This link of a 3 kg robot arm joins the shoulder to the elbow, 270 mm apart, and houses the elbow's motor. Measured from the arm's middle plane, the shoulder drive offers a 66 mm output flange at 78 with eight M8 threads on a 42 mm circle and a 5 mm dowel 28 off centre; the elbow drive, 63 mm in body and 79 in flange, seats at 59 with six M4 screws on 71; the motor, 60 square and 95 long, hangs inward from a plate at 63, 130 short of the elbow, held by M4 screws at ±42 and ±24, and drives the elbow by a belt outside that plate. The shoulder barrel, 118 in diameter, and the elbow's, 90, both reach 48.5 to each side and turn freely, and a second side piece bolts on at −51. With the shoulder at zero, a 5 mm pin passes through this link into the shoulder's casting, 62 from the axis on the side away from the elbow. Between the joints the link carries the rubber pads of the end stops, met just past 110° each way at the shoulder, and just past 70° forward and 110° back at the elbow. The shoulder drive peaks at 130 N m; 100 a year.

I make one side plate and a hollow bridge in a single casting, and leave the far side open at −51 so that shoulder and elbow can be fitted before the second side goes on. The plate's inner face is at 51, which clears both barrels by 2.5 mm.

The motor sits inside the bridge, between the joints, where the space is otherwise empty. The belt runs in a recess outside a 5 mm web, under a cover held by six M3 screws.

At the shoulder the wall is 9 mm thick. The 130 N m peak puts 130 / (8 × 0.021) = 770 N on each M8 screw, taken by friction and shared by the dowel in its slot. A 2.5 mm deep pilot centres the flange.

At 100 a year a sand casting in A356 avoids a die, and milling from solid would waste most of the block. The seats are machined from both sides, and the casting is painted.

The part in build123d (millimetres):

```python
"""Lower arm."""

import math
from collections import namedtuple
from functools import cache
from build123d import *

LOWER_ARM = 270
PITCH = {3: 0.5, 4: 0.7, 5: 0.8, 6: 1, 8: 1.25, 10: 1.5}
CORE = {3: 2.5, 4: 3.3, 5: 4.2, 6: 5, 8: 6.8, 10: 8.5}
CLEAR = {3: 3.4, 4: 4.5, 5: 5.5, 6: 6.6, 8: 9, 10: 11}
PLAY = 0.04  # added to a dowel's diameter for the width of its slot
LEAD_IN = 0.5
DRAFT = 1.1  # on all walls that leave the sand
STOCK = 1.5  # on cast faces that are machined
CUT = Mode.SUBTRACT
ORIGIN = [(0, 0)]


def outline(*corners):
    """A polygon as a face; a corner (x, y, r) is rounded."""
    points, runs = [Vector(c[0], c[1]) for c in corners], []
    for k, corner in enumerate(corners):
        here = points[k]
        if len(corner) < 3 or not corner[2]:
            runs.append((here,))
            continue
        back, ahead = (points[k - 1] - here).normalized(), (points[(k + 1) % len(points)] - here).normalized()
        half, r = math.acos(back.dot(ahead)) / 2, corner[2]
        runs.append((here + back * (r / math.tan(half)), here + (back + ahead).normalized() * (r / math.sin(half) - r), here + ahead * (r / math.tan(half))))
    edges = []
    for run, following in zip(runs, runs[1:] + runs[:1]):
        if len(run) == 3:
            edges.append(Edge.make_three_point_arc(*run))
        if (run[-1] - following[0]).length > 1e-6:
            edges.append(Edge.make_line(run[-1], following[0]))
    face = Face(Wire(edges))
    return face if face.normal_at().Z > 0 else -face


def oblong(x0, x1, y0, y1, r=0):
    return outline((x0, y0, r), (x1, y0, r), (x1, y1, r), (x0, y1, r))


def lozenge(r0, r1, length, x0=0):
    """Two circles on the x axis and their outer tangents."""
    s = (r0 - r1) / length
    c = math.sqrt(1 - s * s)
    a, b, a2, b2 = (x0 + r0 * s, -r0 * c), (x0 + length + r1 * s, -r1 * c), (x0 + r0 * s, r0 * c), (x0 + length + r1 * s, r1 * c)
    return Face(Wire([Edge.make_line(a, b), Edge.make_three_point_arc(b, (x0 + length + r1, 0), b2), Edge.make_line(b2, a2), Edge.make_three_point_arc(a2, (x0 - r0, 0), a)]))


def prism(face, z0, z1, on=Plane.XY, taper=0):
    """The face extruded from z0 to z1 over a plane; with taper it narrows on the way."""
    face = on * face.moved(Location((0, 0, z0)))
    if not taper:
        return Solid.extrude(face, on.z_dir * (z1 - z0))
    return Solid.extrude_taper(face if z1 > z0 else -face, on.z_dir * (z1 - z0), taper)


def rod(d, z0, z1, at=(0, 0), on=Plane.XY):
    return on * Solid.make_cylinder(d / 2, abs(z1 - z0), Plane((*at, min(z0, z1))))


def brick(x0, x1, y0, y1, z0, z1):
    return Solid.make_box(abs(x1 - x0), abs(y1 - y0), abs(z1 - z0), Plane((min(x0, x1), min(y0, y1), min(z0, z1))))


def turned(profile, at=(0, 0), on=Plane.XY):
    """A profile of (diameter, z) corners, revolved."""
    section = Plane.XZ * outline(*[(c[0] / 2, *c[1:]) for c in profile])
    return on * Solid.revolve(section, 360, Axis.Z).moved(Location((*at, 0)))


def circle_of(count, d, start=0, at=(0, 0)):
    return [(at[0] + d / 2 * math.cos(a), at[1] + d / 2 * math.sin(a)) for a in (math.radians(start + 360 * k / count) for k in range(count))]


def grid(xs, ys):
    return [(x, y) for x in xs for y in ys]


def both(value):
    return (-value, value)


def drilled(d, points, z0, z1, on=Plane.XY):
    add([rod(d, z0, z1, p, on) for p in points], mode=CUT)


def tapped(m, points, z0, z1, on=Plane.XY):
    """Blind threads from z0 to z1; the core hole runs on for the tap's lead."""
    run_on = z1 + math.copysign(2.5 * PITCH[m], z1 - z0)
    add([turned([(0, z0), (m, z0), (m, z1), (CORE[m], z1), (CORE[m], run_on), (0, run_on)], p, on) for p in points], mode=CUT)


def bored(d, z0, z1, at=(0, 0), on=Plane.XY):
    """A seat from its mouth z0 to z1, with a lead-in."""
    lead = z0 + math.copysign(LEAD_IN, z1 - z0)
    add(turned([(0, z0), (d + 2 * LEAD_IN, z0), (d, lead), (d, z1), (0, z1)], at, on), mode=CUT)


def slot(length, width, at=(0, 0), angle=0):
    return (Pos(*at) * Rot(0, 0, angle)) * lozenge(width / 2, width / 2, length - width, (width - length) / 2)


Reducer = namedtuple("Reducer", "out nose body flange z1 z2 circle count m out_circle out_count out_m hub centre cup pilot pin pin_r")
SIZE_25 = Reducer(66, 4, 86, 107, 36, 46, 96, 10, 5, 42, 8, 8, 16, 20, 62, 77, 5, 28)  # the shoulder drive; its bearing takes 156 N m of tilt, and shares that with the second side piece
SIZE_17 = Reducer(44, 4, 63, 79, 26, 34, 71, 6, 4, 27, 6, 5, 12, 15.99, 41, 54, 4, 17.5)  # the elbow drive; the 15.99 is a bearing seat in its output flange, 16 N7
Servo = namedtuple("Servo", "side corner flange stator brake_d brake encoder_d length pilot circle m collar collar_l shaft shaft_l key key_top end_m rotor socket")
SERVO_200 = Servo(60, 7, 7, 45, 56, 73, 48, 95, 50, 70, 4, 15, 14, 14, 29.5, 5, 9, 5, 31, (0, 35, 45, 55))


def flange_holes(r):
    return circle_of(r.count, r.circle, 22.5 * (r.count == 8))


def output_holes(r):
    return circle_of(r.out_count, r.out_circle, 22.5 * (r.out_count == 8))


def output_pin(r):
    return [(0, r.pin_r)]


def output_slot(r, hub):
    """The pilot centres a link on its reducer; a dowel in this slot clocks it and shares the torque."""
    return hub * slot(r.pin + 2, r.pin + PLAY, output_pin(r)[0], 90)


def slot_depth(r):
    return r.pin + 0.5


def clocked(r, hub):
    extrude(output_slot(r, hub), slot_depth(r), dir=-hub.z_dir, mode=CUT)


INPUT_PULLEY_Z = 44
Pulley = namedtuple("Pulley", "teeth tip root depth crest hub hub_l flange flange_t length servo centres belt_w belt_t")
PULLEY_5M = Pulley(20, 30.7, 1.56, 2.16, 0.48, 17.8, 4, 35, 1.5, 16, SERVO_200, 130, 9, 1.7)  # HTD 360-5M-9
MotorPlate = namedtuple("MotorPlate", "length width t slots m servo")
ELBOW_PLATE = MotorPlate(100, 68, 4, grid(both(42), both(24)), 4, SERVO_200)
WALL = 5
PILOT = 2.5
ZERO_PIN = 5


def cored(skin, cores):
    add(skin)
    for core in cores:
        add(core, mode=CUT)


OUTPUT_2 = 78
ZERO_2 = 62
SHOULDER_R, ELBOW_R, SIDE_IN, SIDE_OUT, WEB = 68, 46, 51, 87, 56
ON_AXIS_3, SEAT_3, HUB_2 = (LOWER_ARM, 0), WEB + 3, Plane((0, 0, OUTPUT_2), x_dir=(1, 0, 0), z_dir=(0, 0, -1))
OUTPUT_3 = SEAT_3 - SIZE_17.z1
MOTOR_3, MOTOR_3_Z = LOWER_ARM - PULLEY_5M.centres, OUTPUT_3 + INPUT_PULLEY_Z - SERVO_200.collar_l
ARM_COVER_SCREWS = [(x, side * y) for x, y in ((0, 60.5), (120, 49), (252, 42)) for side in both(1)]
BRIDGE = ((63.5, 0, 24), (80.8, -46, 12), (100, -55, 40), (218, -46, 7), (182, 49, 7), (100, 55, 40), (80.8, 46, 12))  # y is rearward
BRIDGE_ROOM = ((71, 0, 20), (86, -41, 8), (102, -48, 30), (208.5, -40, 3), (178, 42, 5), (102, 48, 30), (86, 41, 8))
BRIDGE_SCREWS, BRIDGE_PINS = [(92, -37), (92, 37), (202, -35), (174, 37)], [(140, -43), (128, 44)]
GREASE_HOLE = 14


def side_plate(z0):
    return prism(lozenge(SHOULDER_R, ELBOW_R, LOWER_ARM), z0, SIDE_OUT + STOCK, taper=DRAFT)


def side_room(z0, start):
    room = prism(lozenge(SHOULDER_R - WALL - 0.5, ELBOW_R - WALL - 0.3, LOWER_ARM), z0, SIDE_OUT + 3).cut(*[rod(11, 0, 100, at) for at in ARM_COVER_SCREWS])
    return room.cut(brick(-100, start, -100, 100, 0, 100))


def moved(points, by):
    return [(x + by[0], y + by[1]) for x, y in points]


@cache
def lower_arm_skin():
    return side_plate(SIDE_IN).fuse(prism(outline(*BRIDGE), SIDE_IN, -SIDE_IN - STOCK, taper=DRAFT)).clean()


@cache
def lower_arm_cores():
    pads = [rod(124, 0, 100), prism(oblong(MOTOR_3 - 51, MOTOR_3 + 51, -36, 36, 6), 0, MOTOR_3_Z + STOCK), rod(SIZE_17.flange + 8, 0, SEAT_3 + STOCK, ON_AXIS_3)]
    belt_room = side_room(WEB, 40).cut(*pads)
    window = prism(oblong(MOTOR_3 - 37.5, MOTOR_3 + 33, -32.5, 32.5, 5), 40, 70)
    bridge = prism(outline(*BRIDGE_ROOM), -SIDE_IN - 3, SIDE_IN - 1).cut(*[rod(15, -60, -30, at) for at in BRIDGE_SCREWS + BRIDGE_PINS])
    drum = turned([(0, SIDE_IN - 1), (114, SIDE_IN - 1), (114, SIDE_OUT - 6, 5), (88, SIDE_OUT - 6), (80, OUTPUT_2 - 4), (0, OUTPUT_2 - 4)])
    return belt_room.fuse(window, bridge, rod(SIZE_17.body - 4, SIDE_IN - 1, 70, ON_AXIS_3)).clean(), drum


def elbow_motor_pad():
    return oblong(MOTOR_3 - 52, MOTOR_3 + 52, -37, 37, 7)


with BuildPart() as p:
    cored(lower_arm_skin(), lower_arm_cores())
    add([brick(-80, 330, -80, 80, side * z, side * 100) for side, z in ((1, SIDE_OUT), (-1, SIDE_IN))], mode=CUT)
    drilled(SIZE_25.body, ORIGIN, OUTPUT_2 - 6, OUTPUT_2 - PILOT)
    bored(SIZE_25.out, OUTPUT_2 - PILOT, OUTPUT_2)
    clocked(SIZE_25, HUB_2)
    drilled(ZERO_PIN, [(-ZERO_2, 0)], SIDE_IN, SIDE_OUT)
    drilled(CLEAR[SIZE_25.out_m], output_holes(SIZE_25), OUTPUT_2, SIDE_OUT)
    drilled(GREASE_HOLE, ORIGIN, OUTPUT_2, SIDE_OUT)
    drilled(SIZE_17.flange + 1, [ON_AXIS_3], SEAT_3, SEAT_3 + 3)
    bored(SIZE_17.body, SEAT_3, SIDE_IN - 1, ON_AXIS_3)
    drilled(SIZE_17.m, moved(flange_holes(SIZE_17), ON_AXIS_3), SIDE_IN, SEAT_3)
    add(prism(elbow_motor_pad(), MOTOR_3_Z, SIDE_OUT), mode=CUT)
    drilled(ELBOW_PLATE.m, moved(ELBOW_PLATE.slots, (MOTOR_3, 0)), MOTOR_3_Z, SIDE_IN - 1)
    tapped(3, ARM_COVER_SCREWS, SIDE_OUT, SIDE_OUT - 8)
    tapped(5, BRIDGE_SCREWS, -SIDE_IN, 12 - SIDE_IN)
    drilled(5, BRIDGE_PINS, -SIDE_IN, 12 - SIDE_IN)

result = p.part
```
